- Middle housing of a spool valve 10.3 mm wide and 23.5 high.
- Datum: x from the middle, z from the sole, y rearward; end cap joins at y 26, pilot head at y 74.5.
- Spool: 6.15 mm across, axis z 10.5, rear stop y 67. Six fixed 6 × 1.2 O-rings from y 29.75 at 6.5 pitch, with 8.28 mm press-in cages between.
- Base: ports 6.6 × 3.6 mm at y 33, 39.5, 46, 52.5, 59; pilot feed x −3.1, y 72.2; M2 insert y 70.
- Cap: 8.14 mm spigot to y 29; screws at x/z −3.15/3 and 3.15/18.3; needs pilot air above the bore.
- Head: bosses 3.5 × 2 mm at 2.45/4 and −2.45/11. It takes air at 0/18.5 and returns it at 2.7/15.8 for the spool's rear end, −2.9/19.7 for the front.
- 7 bar, proof 21; −5 to 50 °C.
- 140,000 a year.

The bore decides how this part is made. At 140,000 a year the ports and ducts are injection moulded in PA6-GF30, but a moulded bore 37 mm long with 0.5° of draft would narrow by 0.32 mm a side. The O-rings are squeezed by only 0.175 mm. The bore is therefore moulded undersize and reamed straight to 8.2 mm.

That leaves the 1.2 mm cord (8.2 − 6.15)/2 = 1.025 mm, about 15 % squeeze. The mouth opens to 8.6 mm to lead the rings in. There the wall beside the bore is thinnest, 0.85 mm: at 21 bar it sees 2.1 × 4.3/0.85 = 11 MPa.

Behind the rings the bore steps down to 6.5 mm, and its floor at y 67 stops the spool.

A duct above the bore brings air to the front end. A pocket beside it removes a thick lump. Channels in the rear face lead pilot air up to the head and back down to the spool's rear end. Boss holes of 3.65 mm locate the head.

CAD program (CadQuery, mm):

```python
"""Valve body."""

import cadquery as cq

DRAFT = 0.5
VALVE_WEB = 0.8
GATE_SINK = 0.5  # room for a gate's scar where it faces another piece
VALVE_W = 10.3
VALVE_H = 23.5
BODY_Y = 26
HEAD_Y = 74.5
MOUNT_Y, MOUNT_SEAT = 70, 21.2
PORT_PITCH, PORT_SLOT = 6.5, (6.6, 3.6)
PORT_YS = [33 + PORT_PITCH * k for k in range(5)]
SEAL_YS, SEAL_GROOVE = [PORT_YS[0] + PORT_PITCH * (k - 0.5) for k in range(6)], 1.5  # rings fixed in the bore, squeezed 15%
BORE = 8.2
BORE_MOUTH = 8.6
BORE_Z = 10.5
BORE_STEP = SEAL_YS[-1] + SEAL_GROOVE / 2
BORE_END = 67
END_BORE = 6.5
CAP_SCREWS = [(-3.15, 3), (3.15, 18.3)]
BODY_GATE_Y = 68.5
HEAD_SCREWS, HEAD_SEAT, BOSS_D, BOSS_L = [(2.45, 4), (-2.45, 11)], 75.3, 3.5, 2
PILOT_FEED, REAR_DUCT, FRONT_DUCT, FEED_Z = (-3.1, 72.2), (2.7, 15.8), (-2.9, 19.7), 18.5
PLANES = {"X": "YZ", "Y": "XZ", "Z": "XY"}  # outlines across an axis are given in the other two coordinates


def rect(u0, u1, v0, v1, r=0):
    outline = cq.Sketch().rect(u1 - u0, v1 - v0)
    if r:
        outline = outline.vertices().fillet(r)
    return outline.moved(cq.Location(((u0 + u1) / 2, (v0 + v1) / 2, 0)))


def poly(points, r):
    return cq.Sketch().polygon([*points, points[0]]).vertices().fillet(r)


def discs(d, *centres):
    return cq.Sketch().push(centres).circle(d / 2)


def core(axis, a, b, *outlines, draft=DRAFT):
    """A moulded pocket with its mouth at a and its floor at b."""
    sign = -1 if axis == "Y" else 1
    return (
        cq.Workplane(PLANES[axis])
        .workplane(offset=sign * a)
        .placeSketch(*outlines)
        .extrude(sign * (b - a), taper=draft)
    )


def valve_slots():
    u, v = (size / 2 for size in PORT_SLOT)
    return [rect(-u, u, y - v, y + v, 0.8) for y in PORT_YS]


def joint_channels():
    """In the body's rear face: pilot air up to the head, and the front pilot's outlet down to the spool's rear end"""
    x, z = REAR_DUCT
    return (
        poly([(-3.7, 6.7), (0.9, 6.7), (0.9, FEED_Z), (-0.1, FEED_Z), (-0.1, 8), (-3.7, 8)], 0.3),
        rect(x - 0.7, x + 0.7, BORE_Z - 0.8, z + 0.8, 0.6),
    )


long_duct = rect(-3.8, 0.6, 17.2, 21, 1)  # from the rear pilot to the spool's front end
joint_outline = rect(-4.4, 4.4, 1.5, 22, 1)

body = (
    cq.Workplane("XY", origin=(0, (BODY_Y + HEAD_Y) / 2, 0))
    .box(VALVE_W, HEAD_Y - BODY_Y, VALVE_H, centered=(True, True, False))
    .faces(">Z")
    .edges()
    .chamfer(0.25)
)

# mounting hole
body = (
    body.cut(core("Z", VALVE_H, MOUNT_SEAT, discs(4.7, (0, MOUNT_Y))))
    .cut(core("Z", 0, MOUNT_SEAT / 2, discs(2.4, (0, MOUNT_Y))))
    .cut(core("Z", MOUNT_SEAT, MOUNT_SEAT / 2, discs(2.4, (0, MOUNT_Y))))
)

# ports and pockets in the underside
body = (
    body.cut(core("Z", 0, BORE_Z - 1, *valve_slots()))
    .cut(core("Z", 0, 4.8, rect(-3.3, 3.3, 62.8, 66.8, 0.8), rect(-0.8, 3.3, 27.5, 29.7, 0.8)))
    .cut(core("Z", 0, 8, discs(1.4, PILOT_FEED)))
)

# bore, long duct and cap screws from the front
body = (
    body.cut(core("Y", BODY_Y, BORE_STEP - 0.3, discs(BORE - 0.4, (0, BORE_Z))))
    .cut(core("Y", BORE_STEP - 0.3, BORE_END, discs(END_BORE, (0, BORE_Z))))
    .cut(core("Y", BODY_Y, 65.5, long_duct))
    .cut(core("Y", BODY_Y, BODY_Y + 4.5, discs(1.3, *CAP_SCREWS), draft=0))
)

# joint with the head, in the rear face
body = (
    body.cut(core("Y", HEAD_Y, HEAD_Y - VALVE_WEB, joint_outline, draft=0))
    .cut(core("Y", HEAD_Y, HEAD_Y - BOSS_L, discs(BOSS_D + 0.15, *HEAD_SCREWS), draft=0))
    .cut(core("Y", HEAD_Y, HEAD_Y - BOSS_L, *joint_channels(), draft=0))
    .cut(core("Y", HEAD_Y, HEAD_Y - BOSS_L, discs(1.7, (0, FEED_Z)), draft=0))
    .cut(core("Y", HEAD_Y, HEAD_SEAT - 7.5, discs(1.3, *HEAD_SCREWS), draft=0))
    .cut(core("Y", HEAD_Y, BORE_END - 1, discs(1.3, (REAR_DUCT[0], BORE_Z))))
    .cut(core("Y", HEAD_Y, 64, discs(1.6, FRONT_DUCT)))
)

# side pocket, and room for the gate scar of the valve on the left
body = body.cut(core("X", VALVE_W / 2, 2.2, rect(33, 66.5, 15.8, 21.5, 1))).cut(
    core(
        "X",
        -VALVE_W / 2,
        GATE_SINK - VALVE_W / 2,
        rect(BODY_GATE_Y - 2.6, BODY_GATE_Y + 2.6, 0, 2.2),
        draft=0,
    )
)

# finished bore with its flared mouth
finished_bore = (
    cq.Workplane("XY", origin=(0, 0, BORE_Z))
    .polyline(
        [
            (0, BODY_Y),
            (BORE_MOUTH / 2, BODY_Y),
            (BORE / 2, BODY_Y + 0.35),
            (BORE / 2, BORE_STEP),
            (0, BORE_STEP),
        ]
    )
    .close()
    .revolve(360, (0, 0, 0), (0, 1, 0))
)

result = body.cut(finished_bore)
```
